- One of four legs of a pallet truck for 1,000 kg. They run in pairs under the forks, 82 mm apart inside, and end at the load rollers. 800 a year.
- Datum: floor and roller axle. The axle is Ø20, 32 mm up, and must be locked. The roller is Ø64.
- A fork comes down over each pair: underside 70 mm up, inner faces 130 mm apart. The lift carriage comes to rest on the legs at 68.
- The carriage's nearest uprights end 1,130 mm behind the axle. The chassis wall's front is at 1,209.
- The bracket that holds the lift's guide rods lies 890 mm up.
- From 285 mm behind the axle, two 12 mm plates join each pair into a box.
- Loads on each leg: 1.9 kN up at the axle, 2.4 kN forward at the bracket.

The forward pull at the bracket and the roller's push both bend the corner between them, so I make leg and upright one piece: an L, cut by laser from 20 mm S355. A welded corner would sit exactly at the worst place. The inner corner has a radius of 30.

The forks leave little height. The leg runs from 15 to 68 mm above the floor, 53 deep. Where it stands alone, up to the box, 1.9 kN × 285 mm gives 58 MPa. At the root the boxed pair sees about 105.

The upright is 64 mm deep, between carriage and chassis wall. There 2.4 kN × 822 mm gives 145 MPa, before the wall helps.

The axle's hole is reamed through both legs of a pair after welding, so that it lines up. An M5 set screw from below locks the axle.

The model, in CadQuery:

```python
"""Leg."""

import cadquery as cq


class LEG:
    """A named list of sizes."""

    tip = -320
    t = 20
    z = (15, 68)
    corner = 30
    roller = 64
    roller_x = -285
    axle = 20
    set_screw = (5, 6)


class MAST:
    """A named list of sizes."""

    x = (860, 930)
    bulkhead = 6
    bracket_z = 890


BULKHEAD_X = MAST.x[1] - MAST.bulkhead


def make_leg():
    """An L: the upright takes the load's moment from the guide rods' bracket. x runs backward, with the roller's axle at -285; y is the height above the floor"""
    (z0, z1), x = LEG.z, MAST.x[0]
    leg = (
        cq.Workplane("XY")
        .polyline([(LEG.tip, z0), (BULKHEAD_X, z0), (BULKHEAD_X, MAST.bracket_z), (x, MAST.bracket_z), (x, z1), (LEG.tip, z1)])
        .close()
        .extrude(LEG.t)
    )
    leg = leg.edges("|Z and <X").fillet(20)
    leg = leg.edges("|Z").edges(cq.selectors.NearestToPointSelector((x, z1, LEG.t / 2))).fillet(LEG.corner)
    axle = cq.Workplane("XY", origin=(LEG.roller_x, LEG.roller / 2, 0)).circle(LEG.axle / 2).extrude(LEG.t)
    set_screw = (
        cq.Workplane("XZ", origin=(LEG.roller_x, z0, LEG.t / 2))
        .circle(LEG.set_screw[0] / 2)
        .extrude(-(LEG.roller / 2 - z0))
    )
    return leg.cut(axle).cut(set_screw)


result = make_leg()
```
